This plate closes a side brush's gearbox on a floor robot and carries its motor. 200,000 a year. Datum: the brush's axis at the level of the case's rim, z up, in mm.

- Rim: a line drawn round circles of radius 13.2 at (0, 0), 5 at (3.2, 14.0), 14.8 at (18.9, 6.9) and 17.2 at (11.3, -9.4).
- Motor above: 32 in diameter, axis at (3.9, 5.6), with a front boss 6.4 across and two M2.5 screws at (3.2, 14.0) and (4.7, -2.9).
- First gear's pin, 2 thick, at (18.9, 6.9): it ends at z 1.6, its gear at -0.15.
- Second gear's pin, 2 thick, at (11.3, -9.4): it ends at z 0.3, its gear at -3.15. It takes up to 37 N sideways at stall.
- Two 2.6 mm screws at (33.6, -6.9) and (-15.6, 5.7) hold case and plate to the robot.

The plate has to hold motor and gear pins at their true centres, and one moulding sets them all. ABS is strong enough. If this end took all 37 N of the second pin, the hole would bear 37 / (2 x 3.3) = 5.6 MPa, since the pin reaches 3.3 mm into it.

It is a flat plate 1.6 mm thick that follows the case's rim, with two ears for the mounting screws. These screws clamp plate and case together, so the gearbox needs no others. The second pin ends low, so a boss 5 mm across reaches 3 mm down to it. Its hole is blind and 3.4 mm deep, and the boss also leaves only 0.15 mm of room above the second gear.

The first pin passes right through the plate. The motor's face lies over more than half of that hole and keeps the pin from climbing out. The motor's boss centres in a 6.5 mm hole, and its screws pass through 2.8 mm ones.

The model, in build123d:

```python
"""Right side cover, drawn as its mirror image and mirrored at the end. z = 0 lies 13.1 below the case's rim."""

import math
from functools import cache
from build123d import *

CLEAR = 2.9
PINION, FIRST_WHEEL = (0.5, 12, 0.3), (0.5, 48, -0.3)
FIRST_PINION, SECOND_WHEEL = (0.6, 12, 0.3), (0.6, 48, -0.3)
SECOND_PINION = (0.7, 12, 0.3)
BRUSH_GEAR = (0.7, 30, -0.3)
CASE_RIM = 13.1
CASE_TOP = 14.7
GEAR_PIN = 2
GEAR_PIN_L = 14
SECOND_PIN_Z = -0.6
MOTOR_SCREW = 2.5
SMALL_PITCH = 17
SIDE_TURNS = (220, 115, -5)
SIDE_EARS = [(-33.6, -6.9), (15.6, 5.7)]


def polar(radius, angle, centre=(0, 0)):
    return centre[0] + radius * math.cos(math.radians(angle)), centre[1] + radius * math.sin(math.radians(angle))


def disc(diameter, *centres):
    with BuildSketch() as sketch:
        with Locations(*(centres or [(0, 0)])):
            Circle(diameter / 2)
    return sketch.sketch


def hull(*circles):
    """The outline of a band drawn counter-clockwise round circles (x, y, radius)."""
    pairs = list(zip(circles, circles[1:] + circles[:1]))
    normals = [math.degrees(math.atan2(b[1] - a[1], b[0] - a[0]) - math.acos((a[2] - b[2]) / math.dist(a[:2], b[:2]))) for a, b in pairs]
    with BuildSketch() as sketch:
        with BuildLine():
            for (a, b), before, normal in zip(pairs, normals[-1:] + normals, normals):
                ThreePointArc(*[polar(a[2], before + share * ((normal - before) % 360), a) for share in (0, 0.5, 1)])
                Line(polar(a[2], normal, a), polar(b[2], normal, b))
        make_face()
    return sketch.sketch


def prism(shapes, start, end, draft=0, plane=Plane.XY):
    """Sketches extruded from start to end along the plane's normal: true size at start, narrower toward end by the draft."""
    solids = []
    for shape in shapes if isinstance(shapes, list) else [shapes]:
        for face in shape.faces():
            solid = Solid.extrude(face.moved(Pos(0, 0, start)), (0, 0, end - start))
            if draft:
                flanks = [flank for flank in solid.faces() if abs(flank.normal_at().Z) < 0.5]
                solid = solid.draft(flanks, Plane((0, 0, start), z_dir=(0, 0, end - start)), draft)
            solids.append(solid.moved(plane.location))
    return solids


def pad(*feature, **words):
    add(prism(*feature, **words))


def pocket(*feature, **words):
    add(prism(*feature, **words), mode=Mode.SUBTRACT)


def centres(small, large):
    return small[0] * (small[1] + large[1]) / 2


STAGE_1, STAGE_2 = centres(PINION, FIRST_WHEEL), centres(FIRST_PINION, SECOND_WHEEL)
SIDE_SECOND = polar(centres(SECOND_PINION, BRUSH_GEAR), SIDE_TURNS[0])
SIDE_FIRST = polar(STAGE_2, SIDE_TURNS[1], SIDE_SECOND)
SIDE_MOTOR = polar(STAGE_1, SIDE_TURNS[2], SIDE_FIRST)
SIDE_MOTOR_SCREWS = [polar(SMALL_PITCH / 2, SIDE_TURNS[2] + way, SIDE_MOTOR) for way in (90, -90)]


def pin_seats(first, second):
    """Holes for the ends of the two gear pins, the second in a boss."""
    pad(disc(5, second), CASE_RIM, 10.1)
    pocket(disc(GEAR_PIN + 0.04, first), CASE_RIM, CASE_TOP)
    pocket(disc(GEAR_PIN + 0.04, second), 10.1, SECOND_PIN_Z + GEAR_PIN_L + 0.1)


def motor_seat(centre, screws, boss, start, end):
    pocket(disc(boss + 0.1, centre), start, end)
    pocket(disc(MOTOR_SCREW + 0.3, *screws), start, end)


def side_outline(grow=0):
    return hull((0, 0, 13.2 + grow), (*SIDE_MOTOR_SCREWS[0], 5 + grow), (*SIDE_FIRST, 14.8 + grow), (*SIDE_SECOND, 17.2 + grow))


def side_ears():
    return [hull((x, y, 3.2), (0.75 * x, 0.75 * y, 4.4)) for x, y in SIDE_EARS]


@cache
def make_left_side_cover():
    with BuildPart() as cover:
        pad(side_outline() + side_ears(), CASE_RIM, CASE_TOP)
        pocket(disc(CLEAR, *SIDE_EARS), CASE_RIM, CASE_TOP)
        pin_seats(SIDE_FIRST, SIDE_SECOND)
        motor_seat(SIDE_MOTOR, SIDE_MOTOR_SCREWS, 6.4, CASE_RIM, CASE_TOP)
    return cover.part


part = make_left_side_cover()

with BuildPart() as mirrored:
    add(part.mirror(Plane.YZ))

result = mirrored.part
```
